Two of these hold a door's locking chain, one on each leaf, so 240 a year. Each is an eye standing out of a 32 mm teak plank. The plank can be drilled to suit.

Measure from the plank's front face and the eye's centre line. A link of 10 mm rod lies flat against the door with its rod's middle 20 mm out. An 8 mm padlock shackle must pass through the eye in front of it. The link's opening is 74 long, level, and 22 high, and it must drop over the eye. The chain pulls level and along the face with 1,250 N.

Behind the plank a cover piece has a level groove 7 deep and 15 high, which reaches at least 27 mm to either side of the centre line. Whatever comes through must fit in it. It has to stay put for the door's life, in rain.

One piece of 12 mm mild steel rod makes a U with its legs 32 apart. Outside it is 44 by 12, so the link drops over it. The bend's centre is 25 out, which puts the inside of the eye 35 from the face. The link's front is at 25, so 10 mm is left for the shackle.

Even if one leg took the whole pull, 1,250 N × 20 mm is 25 N m, or about 147 MPa at the face, below the yield of 235.

Full rod could not be clinched in a plank: it needs 68 N m to bend. So the legs are milled down to 6 mm prongs, which bend at 8.5 N m. The step makes a shoulder that seats 20 deep. The prongs turn toward each other on a 6 mm radius and lie within 6 mm of the plank's back, inside the groove. The clinch has to resist the eye tipping, and that needs a pull test. The staple is tumbled and painted.

CAD program (CadQuery, mm):

```python
"""Staple. The eye points to +y from the plank's face; the prongs are turned toward each other behind the plank."""

from math import radians
import cadquery as cq

THICK = 32
STAPLE_D, STAPLE_R, STAPLE_OUT = 12, 16, 25  # the eye takes an 8 padlock shackle in front of the link
SHOULDER, PRONG_D = 20, 6  # at this depth each leg seats in the plank and goes on as a thin prong
CLINCH_R, CLINCH_L = 6, 8
clinched = True

shank = THICK + PRONG_D / 2 - CLINCH_R
eye = (
    cq.Workplane("XY")
    .moveTo(STAPLE_R, -SHOULDER)
    .lineTo(STAPLE_R, STAPLE_OUT)
    .threePointArc((0, STAPLE_OUT + STAPLE_R), (-STAPLE_R, STAPLE_OUT))
    .lineTo(-STAPLE_R, -SHOULDER)
)
shoulder = cq.Plane(origin=(STAPLE_R, -SHOULDER, 0), xDir=(1, 0, 0), normal=(0, 1, 0))
staple = cq.Workplane(shoulder).circle(STAPLE_D / 2).sweep(eye)

path = cq.Workplane("XY").moveTo(STAPLE_R, -SHOULDER)
if clinched:
    path = (
        path.lineTo(STAPLE_R, -shank)
        .tangentArcPoint((-CLINCH_R, -CLINCH_R), relative=True)
        .line(-CLINCH_L, 0)
    )
else:
    path = path.lineTo(STAPLE_R, -shank - CLINCH_R * radians(90) - CLINCH_L)
prong = cq.Workplane(shoulder).circle(PRONG_D / 2).sweep(path)

result = staple.union(prong).union(prong.mirror("YZ"))
```
